Background: a compound gear in a hobby servo runs on a Ø1.5 mm pin that stands on a bridge over the motor pinion. Heights are above the deck, in mm.

- Bridge Ø7 up to 3.1, then a post Ø3.3 up to 5.05, which carries the gear. The roof's socket above starts at 10.9.
- Driven by a nylon pinion 9 away: 10 teeth, module 0.3, 20°, shift +0.38, up to 3.65. It must turn five times slower. That pinion's own wheel lies below, top at 1.2.
- Drives a glass-filled nylon wheel, also 9 away, 3.5 times slower: 35 teeth, module 0.4, 25°, shift −0.3, teeth thinned by 0.1, from 8.2 to 10.8. Under that wheel hangs a pinion Ø7.6, from 3.7 up.
- Tooth force on the driven wheel: 23 N at stall.
- 200,000 a year.

The bridge stands where a wheel's hub would be, so the gear becomes a hat. It is injection moulded in acetal, which runs well against the plain nylon pinion. The glass fibres in the driven wheel wear it faster, so that mesh needs grease.

The brim is the 50-tooth wheel, with a face of 1.6 mm. The hollow, Ø7.8 × 3.45 mm, clears the bridge by 0.4 mm and rests on the post. Outside, the hat is Ø9.6 mm, which leaves 0.4 mm to the neighbour's hanging pinion.

On top stands a pinion of 10 teeth, module 0.4. Its teeth are 0.06 mm thicker than standard, which the thinned partner allows. With all 23 N on one tip, the root bears 6 × 23 × 0.71 / (2.6 × 0.83²) = 55 MPa, against a yield of about 65. A Ø5.2 mm shroud backs the teeth from below and ends 0.3 mm under the driven wheel.

The bore is Ø1.53 mm and 5.7 mm long, so the gear stays upright although its load sits near the top.

CAD program (CadQuery, mm):

```python
"""Second gear. Shaped like a hat over the bridge. Origin on the pin's axis, in the underside of the brim, 1.65 above the deck (the deck is at SEAM_HIGH)"""

import math
import cadquery as cq


class Stage:
    def __init__(self, module, pinion, wheel, angle, shift, face, backlash, favour):
        self.module, self.pinion, self.wheel, self.angle = module, pinion, wheel, angle
        self.shift, self.face, self.backlash, self.favour = shift, face, backlash, favour


SEAM_HIGH = 24
BOSS_DRAFT = 1
LEAD_IN = 0.3
INNER_R = 0.35
STAGE_1 = Stage(0.3, 10, 50, angle=20, shift=0.38, face=0.9, backlash=0.06, favour=0)
STAGE_2 = Stage(0.3, 10, 50, angle=20, shift=0.38, face=1.6, backlash=0.04, favour=0)
STAGE_3 = Stage(0.4, 10, 35, angle=25, shift=0.3, face=2.6, backlash=0.04, favour=0.06)
STAGE_4 = Stage(0.5, 13, 32, angle=25, shift=0.1, face=4.5, backlash=0.03, favour=-0.06)
THRUST_GAP = 0.05
GEAR_GAP, STAGE_4_MESH = 0.45, 4  # between wheels that overlap, and the width that carries in the last stage
GEAR_1_Z = SEAM_HIGH + 0.3  # undersides
GEAR_2_Z = GEAR_1_Z + STAGE_1.face + GEAR_GAP
GEAR_3_Z = GEAR_2_Z + STAGE_2.face + GEAR_GAP
OUT_Z = GEAR_3_Z + STAGE_4_MESH - STAGE_4.face
TRAIN_TOP = OUT_Z + STAGE_4.face + GEAR_GAP + THRUST_GAP + STAGE_3.face
GEAR_2_H = TRAIN_TOP - GEAR_2_Z
HAT_D, HAT_H, HAT_ROOM_D, HAT_ROOM_H = 9.6, 4.7, 7.8, 3.45  # gear 2 covers the bridge
SHROUD_D, SHROUD_GAP = 5.2, 0.3  # backs the teeth of its pinion, up to this far under the wheel of gear 3
WELL_D, WELL_H = 1.9, 0.2  # the sprue of gears 1 to 3 is cut off in a well, so that its stub stays under the face
GEAR_2_GATE_R = 5.2
PIN_D = 1.5
PIN_PLAY = 0.03
PIN_LEAD = 0.15


def level(z):
    """A workplane at height z, looking up."""
    return cq.Workplane("XY", origin=(0, 0, z))


def polar(radius, angle):
    return radius * math.cos(angle), radius * math.sin(angle)


def gear_outline(stage, teeth, shift, thicker, first_tooth):
    """Involute spur teeth with full-round roots; first_tooth is the direction of one tooth, in degrees."""
    module, alpha, pitch_r = stage.module, math.radians(stage.angle), stage.module * teeth / 2
    base_r, tip_r, root_r = pitch_r * math.cos(alpha), pitch_r + module * (1 + shift), pitch_r - module * (1.25 - shift)
    start_r = max(base_r, root_r + module * (1 - math.sin(alpha)) * 0.7)
    mid_r = start_r + 0.4 * (tip_r - start_r)
    thickness = module * (math.pi / 2 + 2 * shift * math.tan(alpha)) + thicker

    def half(radius):
        roll = math.acos(min(base_r / radius, 1))
        return thickness / (2 * pitch_r) + math.tan(alpha) - alpha - math.tan(roll) + roll

    step, foot = 2 * math.pi / teeth, half(start_r)
    first = math.radians(first_tooth)
    outline = cq.Workplane("XY").moveTo(*polar(start_r, first - foot))
    for k in range(teeth):
        a = first + k * step
        outline = (
            outline
            .threePointArc(polar(mid_r, a - half(mid_r)), polar(tip_r, a - half(tip_r)))
            .threePointArc(polar(tip_r, a), polar(tip_r, a + half(tip_r)))
            .threePointArc(polar(mid_r, a + half(mid_r)), polar(start_r, a + foot))
            .threePointArc(polar(root_r, a + step / 2), polar(start_r, a + step - foot))
        )
    return outline.close()


def pinion_outline(stage, toward):
    """The stage's pinion, with a tooth toward its wheel."""
    return gear_outline(stage, stage.pinion, stage.shift, stage.favour, toward)


def wheel_outline(stage, toward):
    """The stage's wheel, with a gap toward its pinion."""
    return gear_outline(stage, stage.wheel, -stage.shift, -stage.favour - stage.backlash, toward + 180 / stage.wheel)


def ring_edges(body, *heights):
    """The full circles of a body at these heights."""
    return body.edges("%CIRCLE").filter(
        lambda e: e.IsClosed() and any(math.isclose(e.startPoint().z, z, abs_tol=1e-3) for z in heights)
    )


def bore(diameter, z0, z1, mouths, lead=LEAD_IN, draft=0):
    """A cutter for a round hole from z0 to z1, with a lead-in at each height in mouths. With draft it narrows upward; diameter holds halfway."""
    lean = (z1 - z0) / 2 * math.tan(math.radians(draft))
    r0, r1 = diameter / 2 + lean, diameter / 2 - lean
    low = [(r0 + lead, z0), (r0, z0 + lead)] if z0 in mouths else [(r0, z0)]
    high = [(r1, z1 - lead), (r1 + lead, z1)] if z1 in mouths else [(r1, z1)]
    return cq.Workplane("XZ").polyline([(0, z0), *low, *high, (0, z1)]).close().revolve(360, (0, 0), (0, 1))


face = STAGE_2.face
gear = wheel_outline(STAGE_2, 90).extrude(face)
gear = gear.union(level(face).circle(HAT_D / 2).extrude(HAT_H - face, taper=BOSS_DRAFT))
gear = ring_edges(gear, face, HAT_H).fillet(INNER_R)
gear = gear.union(
    level(HAT_H).circle(SHROUD_D / 2).extrude(GEAR_2_H - STAGE_3.face - SHROUD_GAP - HAT_H, taper=BOSS_DRAFT)
)
gear = gear.union(pinion_outline(STAGE_3, 90).extrude(GEAR_2_H))
gear = gear.cut(level(0).circle(HAT_ROOM_D / 2).extrude(HAT_ROOM_H, taper=BOSS_DRAFT))
gear = ring_edges(gear, HAT_ROOM_H).fillet(INNER_R)
gear = gear.cut(bore(PIN_D + PIN_PLAY, HAT_ROOM_H, GEAR_2_H, [HAT_ROOM_H], PIN_LEAD))
gear = gear.cut(level(0).center(GEAR_2_GATE_R, 0).circle(WELL_D / 2).extrude(WELL_H))

result = gear
```
